Two folding blades are pivoted between a drone propeller's hub and the part described here, which closes it from above. Datum: the rotor's axis, x through both pivots.

- The hub is 6.5 mm thick at the pivots, 76 x 28 mm in outline, and its middle rises to meet this part's underside. Root and washers take 8.7 mm between the two.
- Pivots at x = 24 and -24: shoulder screws, 6 mm shoulder 16 mm long, head 10 mm across. Their nuts under the hub must be able to trim the blades' friction.
- Four M3 cap screws, heads 5.5 mm across and 3 mm high, at x 5, y 8.66 and mirrored, clamp everything to the motor. These four heads must not stand proud.
- Each blade pulls outwards with 1,900 N at 4,000 rpm; a little over half comes up here.

1,200 a year.

About 1,040 N of each blade's pull arrives at a 6 mm hole, so I use 7075, 6 mm thick, in the hub's own outline. Its round ends are centred on the pivots and leave 11 mm of metal outside the holes.

The pivots' heads sink into seats 11 mm wide and 2.8 mm deep, which leave 3.2 mm under them. The pull then presses with 54 MPa. The seats also settle how far the standard shoulder reaches: 16 less 3.2 and 8.7 puts 4.1 mm of it in the hub, and it ends 2.4 mm short of the hub's underside. The nut can therefore still draw the stack together and set the friction. Without the seats only 1.3 mm would reach the hub.

The four M3 heads lie flush in two long slots, 6.5 mm wide and 3 mm deep. Everything is milled from above in one set-up, and the carrier is faced off last.

The part in CadQuery (millimetres):

```python
"""Hub plate."""

import math
import cadquery as cq


def sin(angle):
    return math.sin(math.radians(angle))


def cos(angle):
    return math.cos(math.radians(angle))


def polar(radius, angle):
    return radius * cos(angle), radius * sin(angle)


BOTH = (1, -1)
CLEAR = {3: 3.4, 4: 4.5}  # clearance holes
PIN_D = 6
PROP_SCREWS = [polar(10, angle) for angle in (60, 120, 240, 300)]  # four M3 on a 20 circle
HUB_SIZE = (76, 28)
PIVOT_R = 24
COVER_T, COVER_SLOT, COVER_SLOT_DEPTH, PIVOT_SEAT, PIVOT_SEAT_DEPTH = 6, (34, 6.5), 3, 11, 2.8


plate = (
    cq.Workplane("XY")
    .slot2D(*HUB_SIZE)
    .extrude(COVER_T)
    # the four screws' heads lie in two long slots
    .faces(">Z")
    .workplane(origin=(0, 0, 0))
    .pushPoints([(0, PROP_SCREWS[0][1]), (0, -PROP_SCREWS[0][1])])
    .slot2D(*COVER_SLOT)
    .cutBlind(-COVER_SLOT_DEPTH)
    .faces(">Z")
    .workplane(origin=(0, 0, 0))
    .pushPoints(PROP_SCREWS)
    .hole(CLEAR[3])
    .faces(">Z")
    .workplane(origin=(0, 0, 0))
    .pushPoints([(side * PIVOT_R, 0) for side in BOTH])
    .cboreHole(PIN_D, PIVOT_SEAT, PIVOT_SEAT_DEPTH)
)

result = plate
```
